Design the fixed foot of a floor-mounted robot, 1,500 a year, which carries the turning column on a reducer and takes 20 kN m of tipping and 110 kN from either end-stop buffer. From the turning axis on the floor, +y rearward, it meets six M20 bolts (in pairs, 74 mm apart, middles at radius 301, in front and 120° to each side), the reducer's output at z=402 (pilot 110; nine M12 at radius 96 and nine at 72, in three clusters from +y; 10 mm dowel at (83,48)), a lever's 22 mm pin at (0,168,200), M12 buffers at (±113,178,343) facing inward and 13° up, and a cable shelf at z=388.5 (M6 at (±143,106), (±143,138)). At z=32 stand a cover of inner radius 268 (M6 at z=41, at 0°, 46°, 54°, 90°, 126°, 134° and 180° from +x toward +y), a connection box (M8 at (±60,290), (±60,316)), a cable chain (M6 at (165,110), (150,128)) and a post with a 20 mm spigot at (102,281), held by an M12 screw from below.

The reducer has to stand 402 mm above the floor and resist tipping, so the body is a wide tube on a three-lobed foot. The tube is 344 mm across at its foot and 316 mm at its top, with a 27 mm wall. Where its bore ends under the top plate, it is 319 mm outside and 266 mm inside: its section modulus is 1.65 million mm³, so 20 kN m gives only 12 MPa: stiffness matters here, not strength.

Ductile iron, sand cast with one core for the tube and one for each ear, gives tube, foot and buffer ears in one piece. The tube's core leaves it open below, so the 18 M12 screws go up through the 24 mm top plate from inside.

The foot stands on three machined pads, one under each bolt pair, and so doesn't rock. The ears back the buffers close to the tube, and their tops carry the cable shelf. The pilot and dowel hole are bored in one set-up. A machined collar up to z = 50 seats the round cover.

The part in CadQuery (millimetres):

```python
"""Base frame."""

import math
import cadquery as cq

STOCK = 2  # on cast faces that are machined
LEAD_IN = 0.5
WEB_HOLE = 50  # in the middle of the top plate
PITCH = {6: 1, 8: 1.25, 12: 1.75}
TAP_DRILL = {6: 5, 8: 6.8, 12: 10.2}
CLEARANCE = {12: 13.5, 20: 22}
BIG_DOWEL = (10, 24)
FOOT_R, FOOT_WAIST_R, FOOT_LOBE_ANGLE = 330, 290, 17
FOOT_T, FOOT_EDGE_T, FOOT_PAD_T, FOOT_PAD_FROM = 32, 19, 3, 255
FOOT_LOBES = (270, 30, 150)
BOLT_R, BOLT_SPACING, BOLT_SEAT_Z = 301, 74, 16
BOLT_POCKET = (124, 46)
LEDGE_W, LEDGE_Y = 270, 345
TUBE_R, TUBE_WALL = (172, 158), 25
BASE_PLATE_T = 24
COLLAR_T, COLLAR_TOP = 12, 50
SHEET_T = 1.9
DRUM_R = 270
SHELL_SCREWS = {"front": (0, 46, 134, 180), "back": (54, 90, 126)}
DRUM_SCREW_Z = 41
BOX_FLOOR_SCREWS = [(x, y) for x in (-60, 60) for y in (290, 316)]
CHAIN_R = 230
CHAIN_W = 44
CHAIN_BEND = 180
CHAIN_ANGLE = 40
CHAIN_FOOT_SCREWS = 24
SHELF_T = 3.04
SHELF_SCREWS = [(143, 106), (143, 138)]
LEVER_AT, LEVER_W, LEVER_T, LEVER_TIP = (168, 200), 56, 19.05, 264  # trailing stop of A1: y and z of its pivot, section, place of its tip
LEVER_SWING, LEVER_REACH, LEVER_PIN = 13, 165, 22  # to each side; from the pivot to the buffers; the pin's foot
EAR_PLAN, EAR_CORNER_R = [(140, 50), (152, 140), (134, 196), (95, 196), (95, 100)], 10  # cast ears behind those buffers; they carry the chain's shelf
EAR_LOW, EAR_FACED_R = 308, 163
POST_GRIP = 16
POST_SPIGOT = (20, 6)
DISC_R, DISC_Z = 317, 480
LINK_SEAT_D = 216
GEAR_OUT_Z, GEAR_PILOT, GEAR_PILOT_T = 78, 110, 8
BUFFER_HEIGHT, BUFFER_M, BUFFER_STUD = 50, 12, 20


def sin(degrees):
    return math.sin(math.radians(degrees))


def cos(degrees):
    return math.cos(math.radians(degrees))


def tan(degrees):
    return math.tan(math.radians(degrees))


def polar(r, angle):
    return r * cos(angle), r * sin(angle)


def level(z):
    return cq.Workplane("XY", origin=(0, 0, z))


def turned(points):
    """The section (radius, z) swept round z."""
    return cq.Workplane("XZ").polyline(points).close().revolve(360, (0, 0, 0), (0, 1, 0))


def about_z(part, angle):
    return part.rotate((0, 0, 0), (0, 0, 1), angle)


def tapped(m, thread):
    """A tapped hole down from the origin, with the drill's point."""
    r, depth = TAP_DRILL[m] / 2, thread + math.ceil(2 * PITCH[m])
    return turned([(0, -depth - r / tan(59)), (r, -depth), (r, -thread), (m / 2, -thread), (m / 2, LEAD_IN), (0, LEAD_IN)])


def socket(d, depth):
    """A flat bore down from the origin, with a lead-in."""
    return turned([(0, 0), (d / 2 + LEAD_IN, 0), (d / 2, -LEAD_IN), (d / 2, -depth), (0, -depth)])


BASE_TOP = DISC_Z - GEAR_OUT_Z
PILOT_RECESS = GEAR_PILOT_T + 2
COLLAR_R = DRUM_R - SHEET_T - 0.1
POST = polar(DISC_R - 18, 70)
EAR_FACE = LEVER_W / 2 + BUFFER_HEIGHT
PIN_SEAT_Y = LEVER_AT[0] - 0.5
CHAIN_LOW = FOOT_T + CHAIN_W / 2
CHAIN_HIGH = CHAIN_LOW + 2 * CHAIN_BEND
SHELF_Z = CHAIN_HIGH - CHAIN_W / 2 - SHELF_T - 0.46  # the chain settles on it

# foot
plan = cq.Sketch()
for a in FOOT_LOBES:
    plan = plan.arc(*(polar(FOOT_R, a + k * FOOT_LOBE_ANGLE) for k in (-1, 0, 1)))
    plan = plan.arc(polar(FOOT_R, a + FOOT_LOBE_ANGLE), polar(FOOT_WAIST_R, a + 60), polar(FOOT_R, a + 120 - FOOT_LOBE_ANGLE))
plan = plan.assemble().vertices().fillet(40).reset()

frame = level(FOOT_PAD_T).placeSketch(plan).extrude(FOOT_T, taper=2)
frame = frame.intersect(turned([(0, 0), (FOOT_R + 1, 0), (FOOT_R + 1, FOOT_EDGE_T), (DRUM_R + 6, FOOT_T), (0, FOOT_T)]))

# the three pads that it stands on
pads = (
    level(0)
    .polarArray((FOOT_PAD_FROM + FOOT_R + 1) / 2, 30, 360, 3)
    .rect(FOOT_R + 1 - FOOT_PAD_FROM, 210)
    .extrude(FOOT_PAD_T)
)
frame = frame.union(level(0).placeSketch(plan).extrude(FOOT_PAD_T).intersect(pads))

# carries the connection box
ledge_from = DRUM_R - 60
ledge = cq.Sketch().rect(LEDGE_W, LEDGE_Y - ledge_from).vertices().fillet(15).reset()
frame = frame.union(
    cq.Workplane("XY", origin=(0, (ledge_from + LEDGE_Y) / 2, FOOT_PAD_T))
    .placeSketch(ledge)
    .extrude(FOOT_T + STOCK - FOOT_PAD_T, taper=2)
)

# collar and tube
inside = COLLAR_R - COLLAR_T
frame = frame.union(turned([(inside - 7, FOOT_T - 1), (COLLAR_R + STOCK + 1, FOOT_T - 1), (COLLAR_R + STOCK, COLLAR_TOP), (inside, COLLAR_TOP), (inside - 1, FOOT_T + 5)]))
frame = frame.union(turned([(0, FOOT_T - 1), (TUBE_R[0] + 14, FOOT_T - 1), (TUBE_R[0] + 4, FOOT_T + 6), (TUBE_R[0], FOOT_T + 20), (TUBE_R[1], BASE_TOP + STOCK), (0, BASE_TOP + STOCK)]))

# flat for the pivot pin
frame = frame.union(
    cq.Workplane("XY", origin=(0, TUBE_R[1] - 8, LEVER_AT[1] - 70))
    .box(44, PIN_SEAT_Y - TUBE_R[1] + 8, 70 + LEVER_W / 2, centered=(True, False, False))
    .edges("|Z")
    .fillet(3)
)

# ears, each faced square to the lever at the end of its swing and tapped for the buffer
lever = cq.Plane(origin=(0, *LEVER_AT), xDir=(sin(LEVER_SWING), 0, cos(LEVER_SWING)), normal=(0, 1, 0))  # x runs up the lever
ear_seat = cq.Plane(
    origin=lever.toWorldCoords((LEVER_REACH, EAR_FACE, LEVER_T / 2)),
    xDir=lever.xDir,
    normal=lever.yDir * -1,
)
ear = (
    level(EAR_LOW)
    .polyline(EAR_PLAN)
    .close()
    .offset2D(EAR_CORNER_R, "arc")
    .extrude(SHELF_Z + STOCK - EAR_LOW)
    .cut(cq.Workplane(lever).box(LEVER_TIP, 2 * EAR_FACE, 300, centered=(False, True, True)))
    .cut(cq.Workplane(obj=tapped(BUFFER_M, BUFFER_STUD + 3).val().moved(cq.Location(ear_seat))))
)
frame = frame.union(ear).union(ear.mirror("YZ"))

# cored recess in the top, and the room inside
core_r = (GEAR_PILOT - 7) / 2
frame = frame.cut(turned([
    (0, BASE_TOP + STOCK),
    (core_r + (STOCK + PILOT_RECESS) * tan(3), BASE_TOP + STOCK),
    (core_r, BASE_TOP - PILOT_RECESS),
    (0, BASE_TOP - PILOT_RECESS),
]))
ceiling, bore = BASE_TOP - BASE_PLATE_T - STOCK, TUBE_R[1] - TUBE_WALL
frame = frame.cut(turned([
    (0, 0),
    (TUBE_R[0] - TUBE_WALL, 0),
    (bore, ceiling - 10),
    (bore - 10, ceiling),
    (GEAR_PILOT / 2, ceiling),
    (GEAR_PILOT / 2 - 2, ceiling + 3),
    (0, ceiling + 3),
]))

# seat of the drum, and the top of the ledge
frame = frame.cut(level(FOOT_T).circle(LEDGE_Y + 50).circle(COLLAR_R).extrude(COLLAR_TOP + 1 - FOOT_T))
# seat of the chain's shelf
frame = frame.cut(level(SHELF_Z).circle(COLLAR_R).circle(EAR_FACED_R).extrude(BASE_TOP - SHELF_Z))

# foot bolts in their pockets, with a hole between them
bolting = (
    cq.Workplane("XY", origin=(BOLT_R, 0, BOLT_SEAT_Z))
    .rect(BOLT_POCKET[1], BOLT_POCKET[0])
    .extrude(FOOT_T)
    .edges("|Z")
    .fillet(20)
)
foot_holes = cq.Workplane("XY", origin=(BOLT_R, 0, -1))
bolting = bolting.union(
    foot_holes.pushPoints([(0, -BOLT_SPACING / 2), (0, BOLT_SPACING / 2)]).circle(CLEARANCE[20] / 2).extrude(BOLT_SEAT_Z + 1)
).union(cq.Workplane("XY", origin=(BOLT_R, 0, -1)).circle(10).extrude(BOLT_SEAT_Z + 1))
for a in FOOT_LOBES:
    frame = frame.cut(about_z(bolting, a))

# top plate: faces, pilot, dowel and holes
frame = frame.cut(level(BASE_TOP).circle(TUBE_R[1] + 3).extrude(STOCK + 1))
frame = frame.cut(socket(GEAR_PILOT, GEAR_PILOT_T + 1).translate((0, 0, BASE_TOP)))
frame = frame.cut(level(BASE_TOP - BASE_PLATE_T - STOCK - 1).circle(LINK_SEAT_D / 2).extrude(STOCK + 1))
frame = frame.cut(socket(BIG_DOWEL[0], BIG_DOWEL[1] / 2 + 2).translate((*polar(96, 30), BASE_TOP)))
main_clusters = [
    polar(r, 90 + k * 120 + a)
    for r, angles in ((96, (-14, 0, 14)), (72, (-17, 0, 17)))
    for k in range(3)
    for a in angles
]
frame = frame.cut(level(BASE_TOP - BASE_PLATE_T - 1).pushPoints(main_clusters).circle(CLEARANCE[12] / 2).extrude(BASE_PLATE_T + 1))
frame = frame.cut(level(BASE_TOP - PILOT_RECESS - BASE_PLATE_T).circle(WEB_HOLE / 2).extrude(BASE_PLATE_T))

# tapped holes
m6 = tapped(6, 12)
drum_screw = m6.rotate((0, 0, 0), (0, 1, 0), 90).translate((COLLAR_R, 0, DRUM_SCREW_Z))
for a in SHELL_SCREWS["front"] + SHELL_SCREWS["back"]:
    frame = frame.cut(about_z(drum_screw, a))
for u in (-1, 1):
    chain_screw = m6.translate((CHAIN_R - CHAIN_W / 2 - 11, -10 + u * CHAIN_FOOT_SCREWS / 2, FOOT_T))
    frame = frame.cut(about_z(chain_screw, CHAIN_ANGLE))
    for x, y in SHELF_SCREWS:
        frame = frame.cut(m6.translate((u * x, y, SHELF_Z)))
m8 = tapped(8, 16)
for x, y in BOX_FLOOR_SCREWS:
    frame = frame.cut(m8.translate((x, y, FOOT_T)))

# socket of the post, and its screw from below
frame = frame.cut(socket(POST_SPIGOT[0], POST_SPIGOT[1] + 1).translate((*POST, FOOT_T)))
frame = frame.cut(level(FOOT_PAD_T).pushPoints([POST]).circle(10).extrude(FOOT_T - FOOT_PAD_T - POST_GRIP))
frame = frame.cut(level(FOOT_T - POST_GRIP - 1).pushPoints([POST]).circle(CLEARANCE[12] / 2).extrude(POST_GRIP + 1))

# reamed for the pivot pin
frame = frame.cut(cq.Workplane("XZ", origin=(0, PIN_SEAT_Y, LEVER_AT[1])).circle(LEVER_PIN / 2).extrude(TUBE_WALL + 5))

result = frame
```
